When a 78 g quadcopter drifts into a wall at 1 m/s, something must meet the wall before the blades do. One such part sits at each rotor, 240,000 a year. Millimetres; x points outward from the motor's axis, z up from the ground.

- Blades: 37.5 radius; their tips' undersides are at z 32.
- Motor pod: radius 5.45 at z 7.8, 5.32 at its top, z 20.2. The motor, 8.5 across, rises from it to z 28.8.
- On the pod: an outward rib 1.2 wide, to radius 6.0, from z 11.2 up; and on each side, from z 8.75 up, a catch with a square ledge at x -1.7, standing out to y ±5.6.
- The craft's arm joins the pod within 35° of straight inboard.
- Shield the outward quarter. A bump brings up to 39 mJ.
- Owners fit and remove it by hand.
- Every gram shortens the flight.

The part needs a stiff rail and a springy clip, and ABS does both in one moulding. The rail covers 94°, 5.9 mm outside the blade tips.

Three spokes, 2.0 mm wide and 4.5 mm deep, carry it. They leave the pod with their tops at z 16.5 and run level to radius 41, where posts climb to the rail outside the tips. The rail's middle reaches 33.3. The rail's ends drop to 29, below the blades, and fend off flat walls only.

The clip wraps 120° each way and leaves the arm free. Its mouth is about 0.9 mm narrower than the pod, so it snaps on, and its ends hook behind the catches. A keyway on the rib stops it turning, two lugs rest on the pod's rim, and flared lips give fingers a hold.

I estimate that the middle spoke alone takes up the 39 mJ at about 14.4 N on the rail, after 5.4 mm, inside the 5.9 mm gap. Its root then bears some 39 MPa, close to where ABS yields, so a full bump on one guard may bend it for good, and it is a spare part.

The spokes are level and deep for the blades' sake. The rail stands some 18 mm above their middle line, so a push on it also lifts them. Spokes 2.7 mm deep that rise to the rail in a dish pass less than 4 mm below the tips: 3 mm in, the middle one meets the blades, with only 7 of the 39 mJ taken up. The level ones start 15 mm below the tips and lift by some 3 mm. They and their posts cost about 0.85 g more a guard.

The model, in CadQuery:

```python
"""Guard."""

import math
import cadquery as cq

DRAFT = 0.6
LEAN = math.tan(math.radians(DRAFT))
WALL = 1.0
SLIP = 0.1  # play between mouldings that don't move
ARM_LOW_Z = 8.75
POD_R, POD_Z, POD_TOP = 5.45, 7.8, 20.2
KEY_W, KEY_R, KEY_Z = 1.2, 6.0, 11.2
CATCH = [(-1.7, 4.9), (1.2, 4.9), (-1.2, 5.6), (-1.7, 5.6)]  # a ramp and a square ledge for each end of the clip
RAIL_R, RAIL_W, RAIL_T, GUARD_SPAN = 44.6, 2.4, 2.7, 44
SPOKE_W, SPOKE_T = 2.0, 4.5  # level under the blades, with their tops at DISH_Z
POST_W, POST_IN, POST_OUT, POST_FOOT = 2.4, (41, 44.1), (44.6, 45.5), 2.5  # inner and outer face: radius at the foot and at the rail
DISH_Z = 16.5
RAIL_MID_Z = 33.3
RAIL_END_Z = 29.0
CORNER_R, ROOT_R, GUARD_EDGE = 1.0, 3.2, 0.4
BLEND_R, BLEND_H, BLEND_L = 4, 1.4, 2.6
CLIP_R, CLIP_Z, CLIP_SPAN, CLIP_GRIP, CLIP_MOUTH = 6.55, 8.0, 120, 0.05, 10.2
CLIP_PARTING = DISH_Z - SPOKE_T / 2
LIP_R, LIP_W, SPINE_R, SPINE_W = 7.4, 1.1, 7.0, 3.6
LUG_IN, LUG_L, LUG_H, LUG_X = 4.4, 4.0, 1.0, -0.4


def catches(play):
    """In plan, the two ribs of a pod that the guard's clip hooks behind; the guard lies toward +X."""
    opposite = [(x, -y) for x, y in reversed(CATCH)]
    return cq.Workplane().polyline(CATCH).close().polyline(opposite).close().offset2D(play, "intersection")


def pod_radius(z):
    return POD_R - (z - POD_Z) * LEAN


def dish(drop, depth, reach=60):
    """The rail's paraboloid: a slab from drop below its top face, depth thick."""
    along = (RAIL_MID_Z - DISH_Z) / RAIL_R**2
    span = math.radians(GUARD_SPAN)
    across = ((RAIL_END_Z - DISH_Z) / RAIL_R**2 - along * math.cos(span) ** 2) / math.sin(span) ** 2
    near, z = reach / 3, DISH_Z - drop
    top = [(near, z + along * near**2), ((near + reach) / 2, z + along * near * reach), (reach, z + along * reach**2)]
    bottom = [(x, y - depth) for x, y in reversed(top)]
    sector = (
        cq.Workplane("XZ")
        .bezier(top)
        .lineTo(*bottom[0])
        .bezier(bottom)
        .close()
        .revolve(2 * GUARD_SPAN, (0, 0, 0), (0, 1, 0))
        .rotate((0, 0, 0), (0, 0, 1), -GUARD_SPAN)
    )
    # round about Z so far; stretched along Y, it rises less toward the rail's ends
    stretch = cq.Matrix([[1, 0, 0, 0], [0, math.sqrt(along / across), 0, 0], [0, 0, 1, 0]])
    return cq.Workplane(obj=sector.val().transformGeometry(stretch))


def polar(radius, angle):
    return radius * math.cos(math.radians(angle)), radius * math.sin(math.radians(angle))


def wedge(start, end, inset):
    """Corners of a sector between two spokes, drawn in by inset from each."""
    tip = cq.Vector(*polar(inset / math.sin(math.radians(end - start) / 2), (start + end) / 2))
    return [tip, tip + cq.Vector(*polar(2 * RAIL_R, start)), tip + cq.Vector(*polar(2 * RAIL_R, end))]


def span_end(radius, margin):
    """The point at this radius that lies margin beyond the middle of the last spoke."""
    return polar(radius, GUARD_SPAN + math.degrees(math.asin(margin / radius)))


def spokes(low, high, inset=0):
    """The three spokes and their hub from low to high, with the outline drawn in by inset."""
    base, height = (0, 0, low), high - low
    half, hub, tip = SPOKE_W / 2 - inset, CLIP_R - WALL / 2 - inset, POST_IN[0] - inset
    x, y = span_end(tip, half)
    window = (
        cq.Workplane(origin=base)
        .polyline(wedge(0, GUARD_SPAN, half))
        .close()
        .extrude(height)
        .edges("|Z")
        .edges("<X")
        .fillet(ROOT_R + inset)
    )
    return (
        cq.Workplane(origin=base)
        .moveTo(-half / math.sin(math.radians(GUARD_SPAN)), 0)
        .lineTo(x, -y)
        .threePointArc((tip, 0), (x, y))
        .close()
        .extrude(height)
        .union(cq.Workplane(origin=base).circle(hub).extrude(height))
        .edges("|Z")
        .edges("<X")
        .fillet(BLEND_R + inset)
        .cut(window)
        .cut(window.mirror("XZ"))
    )


def guard_bore():
    """The room for the pod and its catches inside the clip."""
    grooves = catches(SLIP + ARM_LOW_Z * LEAN).extrude(POD_TOP, taper=DRAFT)
    mouth = cq.Workplane(origin=(-CLIP_R / 2, 0, 0)).rect(CLIP_R, CLIP_MOUTH).extrude(POD_TOP, taper=DRAFT)
    cone = cq.Solid.makeCone(pod_radius(0) - CLIP_GRIP, pod_radius(POD_TOP) - CLIP_GRIP, POD_TOP)
    return cq.Workplane(obj=cone).union(grooves).union(mouth)


def guard_keyway():
    length, width, spread = KEY_R + SLIP / 2, KEY_W + SLIP, 2 * POD_TOP * LEAN
    return (
        cq.Workplane(origin=(length / 2, 0, KEY_Z - SLIP))
        .rect(length, width)
        .workplane(offset=POD_TOP)
        .rect(length + spread, width + spread)
        .loft(ruled=True)
    )


rail_out, rail_in = RAIL_R + RAIL_W / 2, RAIL_R - RAIL_W / 2
(out_x, out_y), (in_x, in_y) = span_end(rail_out, RAIL_W), span_end(rail_in, RAIL_W)
rail = (
    cq.Workplane()
    .moveTo(out_x, -out_y)
    .threePointArc((rail_out, 0), (out_x, out_y))
    .lineTo(in_x, in_y)
    .threePointArc((rail_in, 0), (in_x, -in_y))
    .close()
    .extrude(2 * RAIL_MID_Z)
    .edges("|Z")
    .fillet(CORNER_R)
    .intersect(dish(0, RAIL_T))
    .edges("not |Z")
    .fillet(GUARD_EDGE)
)

# it climbs outside the blade tips, and widens upward to leave the mould's lower half
foot_z, (in_low, in_high), (out_low, out_high) = DISH_Z - SPOKE_T - 2 * SLIP, POST_IN, POST_OUT
post_spread = 2 * RAIL_MID_Z * LEAN
post_side = (
    cq.Workplane("XZ")
    .polyline([
        (in_low - POST_FOOT, foot_z), (out_low - POST_FOOT, foot_z), (out_low, foot_z + POST_FOOT), (out_high, RAIL_MID_Z), (in_high, RAIL_MID_Z),
        (in_low, DISH_Z - 0.5 + POST_FOOT), (in_low - POST_FOOT, DISH_Z - 0.5),
    ])
    .close()
    .extrude(POST_W, both=True)
)
post = (
    cq.Workplane(origin=(RAIL_R, 0, foot_z))
    .rect(20, POST_W)
    .workplane(offset=RAIL_MID_Z)
    .rect(20 + post_spread, POST_W + post_spread)
    .loft(ruled=True)
    .intersect(post_side)
)
# one at each spoke's end; they stop halfway up the rail's depth
posts = (
    post.union(post.rotate((0, 0, 0), (0, 0, 1), -GUARD_SPAN))
    .union(post.rotate((0, 0, 0), (0, 0, 1), GUARD_SPAN))
    .intersect(dish(RAIL_T / 2, RAIL_MID_Z))
)

web = spokes(DISH_Z - SPOKE_T, DISH_Z).faces("|Z").edges().fillet(GUARD_EDGE)

# the spokes' root flows into the clip, above and below
root, toe, half = CLIP_R - WALL / 2, CLIP_R + BLEND_L, SPOKE_T / 2
high, low = (root, CLIP_PARTING + half + 1.5 * BLEND_H), (root, CLIP_PARTING - half - BLEND_H)
upper, lower = (toe, CLIP_PARTING + half - 2 * SLIP), (toe, CLIP_PARTING - half + 2 * SLIP)  # just inside the spokes
blend = (
    cq.Workplane("XZ")
    .moveTo(*high)
    .radiusArc(upper, -BLEND_R)
    .lineTo(*lower)
    .radiusArc(low, -BLEND_R)
    .close()
    .revolve(360, (0, 0, 0), (0, 1, 0))
    .intersect(spokes(0, POD_TOP, GUARD_EDGE / 2))
)

# C-clip with a spine behind its keyway; each end hooks behind a catch, and has a flared lip to lift it off by
spine_x = math.sqrt(CLIP_R**2 - (SPINE_W / 2) ** 2)
tip_x, tip_y = polar(LIP_R, CLIP_SPAN)
lip_x, lip_y = tip_x + polar(LIP_W, CLIP_SPAN - 90)[0], tip_y + polar(LIP_W, CLIP_SPAN - 90)[1]
lip_root = lip_x - (lip_y - CLIP_R) / math.tan(math.radians(CLIP_SPAN))
clip = (
    cq.Workplane(origin=(0, 0, CLIP_PARTING))
    .moveTo(0, 0)
    .lineTo(tip_x, -tip_y)
    .lineTo(lip_x, -lip_y)
    .lineTo(lip_root, -CLIP_R)
    .lineTo(0, -CLIP_R)
    .threePointArc(polar(CLIP_R, -45), (spine_x, -SPINE_W / 2))
    .lineTo(SPINE_R, -SPINE_W / 2)
    .lineTo(SPINE_R, SPINE_W / 2)
    .lineTo(spine_x, SPINE_W / 2)
    .threePointArc(polar(CLIP_R, 45), (0, CLIP_R))
    .lineTo(lip_root, CLIP_R)
    .lineTo(lip_x, lip_y)
    .lineTo(tip_x, tip_y)
    .close()
)
outline, clip_drop = clip.val(), CLIP_PARTING - CLIP_Z
clip_foot = outline.offset2D(-clip_drop * LEAN, "intersection")[0].translate(cq.Vector(0, 0, -clip_drop))
clip_upper = clip.extrude(POD_TOP - CLIP_PARTING, taper=DRAFT)
clip_lower = cq.Workplane(obj=cq.Solid.makeLoft([outline, clip_foot], True))

# Two lugs that rest on the pod's rim
lugs = (
    cq.Workplane(origin=(LUG_X, 0, POD_TOP))
    .box(LUG_L, 2 * CLIP_R, LUG_H, centered=(True, True, False))
    .intersect(cq.Workplane(origin=(0, 0, POD_TOP)).circle(CLIP_R - 2 * SLIP).extrude(LUG_H))
    .cut(cq.Workplane(origin=(0, 0, POD_TOP)).box(2 * CLIP_R, 2 * LUG_IN, LUG_H, centered=(True, True, False)))
)

guard = (
    web.union(blend)
    .union(posts)
    .union(rail)
    .cut(cq.Workplane(origin=(-CLIP_R, 0, 0)).box(2 * CLIP_R, 4 * CLIP_R, POD_TOP, centered=(True, True, False)))
    .union(clip_upper)
    .union(clip_lower)
    .cut(guard_bore())
    .cut(guard_keyway())
    .union(lugs)
)

result = guard
```
